The nose of a robot's bumper overhangs its guides and would sag, or bend them when somebody steps on it. Two of these parts, 18° either side of the middle, carry the nose on the chassis floor plate and slide there as the bumper moves back 8 mm. Inside the bumper's skin (inner radius 390 mm) is bonded a curved aluminium strip, 3 mm thick and 40 mm high, with its lower edge 24 mm above the floor plate. The plate's front edge lies about 10 mm behind the skin. A foot on the nose puts up to 400 N on each part. The place is dry and out of sight; 200 are needed a year.

Each shoe has to pass 400 N from the strip's lower edge down to the plate. A step 3 mm deep, 24 mm above the sole, takes that edge directly, so the glue isn't sheared by the weight. Over 40 mm of width the step sees about 3.3 MPa, which ABS carries.

The strip stands some 9 mm ahead of the plate's edge, so the load also tries to tip the shoe forward. A back as tall as the strip is bonded to it over the full 40 mm and resists this. The sole runs 50 mm rearward; about 38 mm of it rests on the plate when the bumper is out, and more as it moves in. Its heel has a 2 mm bevel at 45°.

The section is swept through 6° about the bumper's own centre. It fits the curve, and the same shoe serves both sides. At 200 a year it is printed, standing on its sole; above the bevel everything narrows, so it needs no supports.

The part in FreeCAD (millimetres):

```python
"""Bumper shoe. Bonded to the brace, the curved aluminium strip, which bears on its toe. It slides on the floor plate, and passes the nose's weight, or a foot's, to it.

The z axis is the axis of the bumper's curve, and the skin lies toward +y. z = 0 is at the brace's mid-height, 44 above the floor plate.
"""

import FreeCAD as App
import Part
from FreeCAD import Vector

WALL = 3  # of the bumper's skin
CREASE_X = 212
CREASE_BACK = 62
SHEET = 3
PLATE = 4
FLOOR_Z = 100
FLOOR_TOP = FLOOR_Z + PLATE
BRACE_H = 40
SHOE_L = 50
SHOE_ANGLE = 6
GUIDE_Z = 148


def arc_radius(half_chord, rise):
    return (half_chord**2 + rise**2) / (2 * rise)


BASE_R = arc_radius(CREASE_X, CREASE_BACK)

skin, sole = BASE_R - WALL - 0.05, FLOOR_TOP - GUIDE_Z
brace, toe, heel = skin - SHEET - 0.05, -BRACE_H / 2, skin - SHOE_L
points = [(heel + 2, sole), (skin, sole), (skin, toe), (brace, toe), (brace, BRACE_H / 2), (brace - 8, BRACE_H / 2), (heel, sole + 10), (heel, sole + 2)]
profile = Part.Face(Part.makePolygon([Vector(r, 0, z) for r, z in points + points[:1]]))
profile.rotate(Vector(0, 0, 0), Vector(0, 0, 1), 90 - SHOE_ANGLE / 2)
shoe = profile.revolve(Vector(0, 0, 0), Vector(0, 0, 1), SHOE_ANGLE)

result = shoe
Part.show(result)
```
